A drawer must stop before it falls out, yet come free when the owner reaches inside and gives a catch a quarter turn, without tools. The catch sits against the inner face of the drawer's back and turns on a 4.2 mm screw, whose axis is the datum: the back's top edge is 20 mm above it, and the fixed block that the catch has to hit has its underside 24.5 mm above. The frame over the drawer is 36.5 mm above the axis, and the drawer's rear can rise 2.5 mm. The catch takes 300 N, pressing it toward the back. It must not drop out of action if the screw works loose. Each chest has five, so 1,000 a year.

I make the catch a tapered maple plate, 64 mm high and 8 mm thick, with the screw in the middle of its height. Upright, it reaches 32 mm above the axis and overlaps the block by 7.5 mm. Turned a quarter, its rounded flank reaches only 18.5 mm, so it passes 6 mm under the block, or 3.5 mm if the drawer's rear has risen.

The plate is 18 mm wide at the top and 40 mm at the foot. The heavier foot hangs down if the screw loosens, which keeps the catch upright.

The back supports it up to 20 mm, so only the tip bends: 300 x 8.25 / (22 x 8²/6) = 10.5 MPa, with the grain along the arm. It is routed from strip, with 8 mm corner radii that are kind to fingers and clothes, and a 4.5 mm hole for the screw.

The part in FreeCAD (millimetres):

```python
"""Turn button. Heavier at its foot, so that it hangs upright even if its screw works loose."""

import FreeCAD as App
import Part
from FreeCAD import Vector

BUTTON_SCREW_CLEAR = 4.5
BUTTON_ARM, BUTTON_TOP, BUTTON_FOOT, BUTTON_T, BUTTON_R = 32, 18, 40, 8, 8  # turn button


def button_corners():
    return [(BUTTON_TOP / 2, BUTTON_ARM), (-BUTTON_TOP / 2, BUTTON_ARM), (-BUTTON_FOOT / 2, -BUTTON_ARM), (BUTTON_FOOT / 2, -BUTTON_ARM)]


points = [Vector(x, y, -BUTTON_T) for x, y in button_corners()]
outline = Part.makePolygon(points + points[:1])
button = Part.Face(outline).extrude(Vector(0, 0, BUTTON_T))

upright_edges = [e for e in button.Edges if e.BoundBox.ZLength > BUTTON_T / 2]
button = button.makeFillet(BUTTON_R, upright_edges)

screw_hole = Part.makeCylinder(BUTTON_SCREW_CLEAR / 2, BUTTON_T + 2, Vector(0, 0, -BUTTON_T - 1))
button = button.cut(screw_hole)

result = button
Part.show(result)
```
